- Upright pivot on which a monitor turns by hand and stays where it is left.
- Datum: top of the thrust washer that the pivot rests on.
- Washer: 33 mm outside, 1.5 thick. Below it an aluminium knuckle with a bare 20 mm bore, 30 mm long, opening into a recess.
- In the recess, a 0.5 mm shim and a wave spring (450 N at 1.6 mm height), held by an end washer with an M6 screw.
- On top: an aluminium bracket with two 4.5 mm holes, 11 mm either side of the axis.
- Load: monitor of 3.1 kg, its centre up to 100 mm off the axis when it leans forward, so 3 N m of tilt.
- Turned many times a day, without grease; wiped with disinfectant. 100 a year.

Bare aluminium running dry on aluminium would gall, so this pin is turned from 6061-T6 and hard anodised. Steel would also run, but strength doesn't call for it: 3 N m gives about 4 MPa in a 20 mm pin.

The coat is 0.04 mm thick and half of it grows outward. The pin is therefore turned to 19.90 mm and ends at 19.94 mm in the 20 mm bore. The threads are plugged during coating.

Its length below the flange is 33.6 mm: washer 1.5, bore 30, shim 0.5 and spring 1.6. The end washer bears on the pin's end, so the length alone sets the spring's height, however hard the screw is tightened.

The flange is 34 mm across, to cover the thrust washer, and 13 mm thick for two M4 threads 9.5 mm deep. Only 1.1 mm remains below the drill's point, so drilling depth needs watching.

CAD program (build123d, mm):

```python
"""Head pin."""

import math
from collections import namedtuple
from build123d import *

FIT = 0.03  # on the radius, off the spigot
LEAD = 0.5  # lead-in chamfers
SHIM = 0.5
PIVOT_R = 10
HARD_COAT = 0.04  # on the head pin, which runs in bare aluminium; half of it grows outward
KNUCKLE_R = 17
KNUCKLE_TALL = 38
WASHER = 1.5
HEAD_FLANGE = 13
METRIC = {2: (0.4, 2.4, 1.5, 3.8), 2.5: (0.45, 2.9, 2, 4.5), 3: (0.5, 3.4, 2.5, 5.5), 4: (0.7, 4.5, 3, 7), 5: (0.8, 5.5, 4, 8.5),
          6: (1, 6.6, 5, 10), 8: (1.25, 9, 6, 13), 10: (1.5, 11, 8, 16), 12: (1.75, 13, 10, 18)}
UP, DOWN = (0, 0, 1), (0, 0, -1)


def outline(corners):
    """A face from corners (x, y) or (x, y, radius)."""
    points, ends, edges = [Vector(*c[:2]) for c in corners], [], []
    for k, corner in enumerate(corners):
        p, r = points[k], corner[2] if len(corner) > 2 else 0
        a, b = (points[k - 1] - p).normalized(), (points[(k + 1) % len(points)] - p).normalized()
        half = math.radians(a.get_angle(b)) / 2
        ends.append((p + a * (r / math.tan(half)), p + (a + b).normalized() * (r / math.sin(half) - r), p + b * (r / math.tan(half))) if r else (p, p, p))
    for k, (start, middle, end) in enumerate(ends):
        if (end - start).length > 1e-6:
            edges.append(Edge.make_three_point_arc(start, middle, end))
        if (ends[(k + 1) % len(ends)][0] - end).length > 1e-6:
            edges.append(Edge.make_line(end, ends[(k + 1) % len(ends)][0]))
    face = Face(Wire(edges))
    return face if face.normal_at().Z > 0 else -face


def turns(corners):
    """1 at each outside corner of a polygon, -1 at each inside one."""
    p = [Vector(*c[:2]) for c in corners]
    sense = sum(a.cross(b).Z for a, b in zip(p, p[1:] + p[:1]))
    return [math.copysign(1, sense * (p[k] - p[k - 1]).cross(p[(k + 1) % len(p)] - p[k]).Z) for k in range(len(p))]


def section(corners, lead=LEAD):
    """Half section of a turned piece from (radius, z); its square outside corners get a lead-in."""
    points, broken = [Vector(*c[:2]) for c in corners], []
    for k, (corner, turn) in enumerate(zip(corners, turns(corners))):
        p = points[k]
        a, b = points[k - 1] - p, points[(k + 1) % len(points)] - p
        size = min(lead, round(0.25 * min(a.length, b.length), 1))
        if len(corner) == 2 and turn > 0 and p.X > 0 and size >= 0.2 and abs(a.get_angle(b) - 90) < 1:
            broken += [tuple(p + way.normalized() * size)[:2] for way in (a, b)]
        else:
            broken.append(corner)
    return Plane.XZ * outline(broken)


Bore = namedtuple("Bore", "at along d depth tap through seat sink")  # tap: the thread's pitch, or 0


def tapped(at, along, m, depth, through=False, fine=None):
    """A thread; fine: its pitch, if that isn't the coarse one."""
    return Bore(tuple(at), tuple(along), m, depth, fine or METRIC[m][0], through, None, 0)


def drilled_depth(hole):
    """How deep the drill's full diameter goes: two pitches past a blind thread."""
    return hole.depth + (0 if hole.through else 2 * hole.tap)


def drill(holes):
    """Cuts these holes in the piece that is being built."""
    cutters = []
    for hole in holes:
        r, top, bottom = hole.d / 2, -0.2, hole.depth + 0.2 * hole.through
        mouth = [(hole.seat[0] / 2, top), (hole.seat[0] / 2, hole.seat[1]), (r, hole.seat[1])] if hole.seat else [(hole.sink / 2 - top, top), (r, hole.sink / 2 - r)] if hole.sink else [(r, top)]
        core = r - hole.tap / 2
        point = [(0, bottom)] if hole.through else [(core, bottom), (core, drilled_depth(hole))] * bool(hole.tap) + [(0, drilled_depth(hole) + 0.6 * core)]
        cutters.append(Plane(hole.at, z_dir=hole.along).location * Solid.revolve(Plane.XZ * outline([(0, top), *mouth, (r, bottom), *point]), 360, Axis.Z))
    add(cutters, mode=Mode.SUBTRACT)


KNUCKLE_SEAT = 8
PIVOT_WAVE = 1.6
PIVOT_LENGTH = WASHER + KNUCKLE_TALL - KNUCKLE_SEAT + SHIM + PIVOT_WAVE  # from the thrust washer's top to the pin's end


def head_pin_holes():
    return [tapped((x, 0, HEAD_FLANGE), DOWN, 4, 9.5) for x in (-11, 11)] + [tapped((0, 0, -PIVOT_LENGTH), UP, 6, 13)]


r = PIVOT_R - FIT - HARD_COAT / 2
with BuildPart() as pin:
    revolve(section([(0, -PIVOT_LENGTH), (r, -PIVOT_LENGTH), (r, 0), (KNUCKLE_R, 0), (KNUCKLE_R, HEAD_FLANGE), (0, HEAD_FLANGE)]), Axis.Z)
    drill(head_pin_holes())

result = pin.part
```
